Two thin curved blades swing in one plane and reach in between playing cards. They need sideways support just before they get there.

Datum: the base plate's top (z), the blades' middle plane (y), and a line 45 mm to the left of their axle (x).

- Blades: stainless steel, 1.5 mm thick. Between x -3 and 3 they fill heights from 7.8 to 28.6 mm, and slide through in both directions.
- They are lowered in from above, already mounted on their axle.
- Base: two 3.4 mm holes at x 0, y ±5.5, for M3 screws from below that reach about 6 mm above the base. Their play lets the part be centred on the blades.
- Room: moving parts pass at x -4 and at height 33, and a sensor begins at x 4.3.
- Side load: about 1 N.
- No grease near the cards.
- Five pieces a year.

Steel blades must slide here without grease, so I choose acetal, which runs dry and does not scratch them. A block 6 mm thick, 20 mm wide and 31 mm high fits between the neighbours, with 1 mm to spare on the tighter side and 2 mm above.

A slot of 1.8 mm leaves the blades 0.15 mm on each side. It starts 6 mm above the base, under the lowest blade edge at 7.8, and is open at the top. There a mouth 5 mm wide narrows into it and leads the blades in as they are lowered.

Each cheek is 9.1 mm wide. Pushed with 1 N at its tip, 25 mm up, it gives about 0.005 mm. The two M3 threads from below are 7 mm deep and pass beside the slot.

The outline is laser-cut from sheet. The slot is then sawn on the mill, which keeps its sides parallel.

CAD program (FreeCAD, mm):

```python
"""Blade guide, drawn lying down: x here is the brief's y, y is its height z, and z runs along its x, starting at x -3."""

import math
import FreeCAD as App
import Part
from FreeCAD import Vector

PITCH = {2: 0.4, 2.5: 0.45, 3: 0.5, 4: 0.7}
TAP_DRILL = {2: 1.6, 2.5: 2.05, 3: 2.5, 4: 3.3}
RUN_OUT = 3  # pitches of drilled hole under a blind thread
GUIDE_T = 6
GUIDE_W = 20
GUIDE_H = 31
GUIDE_SLOT = 1.8
GUIDE_FLOOR = 6
GUIDE_MOUTH = 5
GUIDE_SPAN, GUIDE_THREAD = 11, 7
FRONT = App.Rotation(Vector(1, 0, 0), 90)


def drill_point(d):
    return d / 2 / math.tan(math.radians(59))


def blind_hole(d, depth, pilot, pilot_depth):
    """A tapped or reamed hole with its drilled run-out and point."""
    down = Vector(0, 0, -1)
    hole = Part.makeCylinder(d / 2, depth, Vector(0, 0, 0), down)
    run_out = Part.makeCylinder(pilot / 2, pilot_depth - depth, Vector(0, 0, -depth), down)
    point = Part.makeCone(pilot / 2, 0, drill_point(pilot), Vector(0, 0, -pilot_depth), down)
    return hole.multiFuse([run_out, point]).removeSplitter()


def blind_thread(m, depth):
    return blind_hole(m, depth, TAP_DRILL[m], depth + RUN_OUT * PITCH[m])


def guide_blank():
    """The guide's outline, with the mouth that leads the blades in."""
    points = [
        (-GUIDE_W / 2, 0),
        (GUIDE_W / 2, 0),
        (GUIDE_W / 2, GUIDE_H),
        (GUIDE_MOUTH / 2, GUIDE_H),
        (0, GUIDE_H - GUIDE_MOUTH),
        (-GUIDE_MOUTH / 2, GUIDE_H),
        (-GUIDE_W / 2, GUIDE_H),
    ]
    return Part.Face(Part.makePolygon([Vector(x, y, 0) for x, y in points + points[:1]]))


blank = guide_blank()
part = blank.extrude(Vector(0, 0, GUIDE_T))
part = part.cut(Part.makeBox(GUIDE_SLOT, GUIDE_H, GUIDE_T, Vector(-GUIDE_SLOT / 2, GUIDE_FLOOR, 0)))
thread = blind_thread(3, GUIDE_THREAD)
for s in (-1, 1):
    place = App.Placement(Vector(s * GUIDE_SPAN / 2, 0, GUIDE_T / 2), FRONT)
    part = part.cut(thread.transformed(place.toMatrix()))

result = part
Part.show(result)
```
